A rotary table's motor cover has an access opening in its roof, closed by a small screwed plate. Flood coolant lands on it. The joint between plate and roof needs a seal that survives repeated opening.

- Opening: 84 x 68 mm, corner radius 4 mm.
- Plate: 108 x 92 mm, centred on the opening.
- Four round posts, 4.2 mm in diameter, stand on a 96 x 80 mm rectangle and stop the plate 2 mm above the roof.
- The M3 screws in the posts can pull only lightly.
- Coolant, oil mist, 10 to 40 °C.
- One per table, 300 tables a year.

The posts fix the gap at 2 mm, so the seal must be thicker than that and soft enough for four M3 screws to close. I use closed-cell nitrile rubber foam, 3 mm thick. Nitrile stands the oil mist and the coolant; the common EPDM foam would swell in oil. It is squeezed by a third, and always by the same amount, however hard the screws are turned. Solid rubber would hold the plate off its posts.

It is a flat frame, cut from sheet with no tooling. The opening inside matches the roof's, 84 x 68 mm. Outside it is 107 x 91 mm, half a millimetre inside the plate's edge all round, which covers it. That leaves a band 11.5 mm wide.

Four 4.2 mm holes fit round the posts and hold the frame in place while the plate goes on. About 3.4 mm of foam remains outside each hole, enough not to tear in handling.

CAD program (CadQuery, mm):

```python
"""Top gasket."""

import cadquery as cq

EDGE = 0.5
FOAM = 3
STANDOFF_D = 4.2
TOP_LID = (108, 92)
LID_RIM = 12
LID_EDGE = 6


def corners(w, h):
    return [(i * w / 2, j * h / 2) for i, j in ((1, 1), (-1, 1), (-1, -1), (1, -1))]


def lid_screws(size):
    return corners(size[0] - 2 * LID_EDGE, size[1] - 2 * LID_EDGE)


size = TOP_LID

opening = (
    cq.Workplane("XY")
    .rect(size[0] - 2 * LID_RIM, size[1] - 2 * LID_RIM)
    .extrude(FOAM)
    .edges("|Z")
    .fillet(4)
)

screw_holes = (
    cq.Workplane("XY")
    .pushPoints(lid_screws(size))
    .circle(STANDOFF_D / 2)
    .extrude(FOAM)
)

gasket = (
    cq.Workplane("XY")
    .rect(size[0] - 2 * EDGE, size[1] - 2 * EDGE)
    .extrude(FOAM)
    .edges("|Z")
    .fillet(2)
    .cut(opening)
    .cut(screw_holes)
)

result = gasket
```
